Two of these carry a folding tiller post on a steering arm and end its travel, upright and 50° back. From the post's pivot, a 12 mm pin, the arm's top is 42.6 mm below, and an 8 mm gas-spring pin lies 16 mm behind and 10 mm below. The post is a 63.5 mm square tube with 50.8 mm inside; its front wall runs 24 mm below the pivot, and its rear wall is cut away up to 22 mm above it. The operator's 200 N acts about 430 mm from the pivot. The number made each year is 300.

Both stops can be edges of the plate that carries the pivot, which saves separate stop pieces. I laser-cut the lug from 7.94 mm S355.

Upright, the inside of the post's front wall is 25.4 mm ahead of the pivot, so the lug's toe has a vertical edge there, from the foot up to 14 mm below the pivot. Folded 50°, the cut edge of the rear wall comes down to 22 cos 50° - 31.75 sin 50° = -10.2 mm. A flat heel waits at that height, and meets it 37 mm behind the pivot. There 200 N x 0.43 m make about 2.3 kN, shared by two lugs.

The top is rounded, so that the post can turn round it. The 12 and 8 mm holes are reamed in line through both lugs after welding, so the pins do not bind.

CAD program (CadQuery, mm):

```python
"""Tiller lug. Its toe stops the post upright, its heel stops it folded back."""

import math
import cadquery as cq

T6 = 6.35
T8 = 7.94
LEAD_IN = 0.5  # chamfer at the mouth of a bore
ARM_H = 50.8
ARM_Z = 570
POST = 63.5
POST_WALL = T6
POST_PIVOT = (-168, 638)
POST_NOTCH = 22
FOLD = 50
STRUT_FOOT = (-16, -10)


def sin(a):
    return math.sin(math.radians(a))


def cos(a):
    return math.cos(math.radians(a))


POST_IN = POST - 2 * POST_WALL

foot = ARM_Z + ARM_H / 2 - POST_PIVOT[1]
heel, toe = POST_NOTCH * cos(FOLD) - POST / 2 * sin(FOLD), POST_IN / 2

lug = (
    cq.Workplane("XY")
    .polyline([(-22, foot), (toe, foot), (toe, -14), (18, 19), (-18, 19), (-26, heel), (-42, heel), (-42, heel - 12)])
    .close()
    .extrude(T8)
)

# holes for pins and bushes, with a lead-in at both mouths
lug = (
    lug.faces(">Z")
    .workplane(origin=(0, 0, T8))
    .pushPoints([(0, 0)])
    .hole(12)
    .pushPoints([STRUT_FOOT])
    .hole(8)
    .edges("%CIRCLE")
    .chamfer(LEAD_IN)
)

# rounded corners: the head, the heel and the corner below it
lug = lug.edges("|Z and >Y").fillet(16)
lug = lug.edges("|Z").filter(lambda e: abs(e.Center().y - heel) < 1e-3).fillet(2)
lug = lug.edges("|Z").filter(lambda e: abs(e.Center().y - (heel - 12)) < 1e-3).fillet(4)

result = lug
```
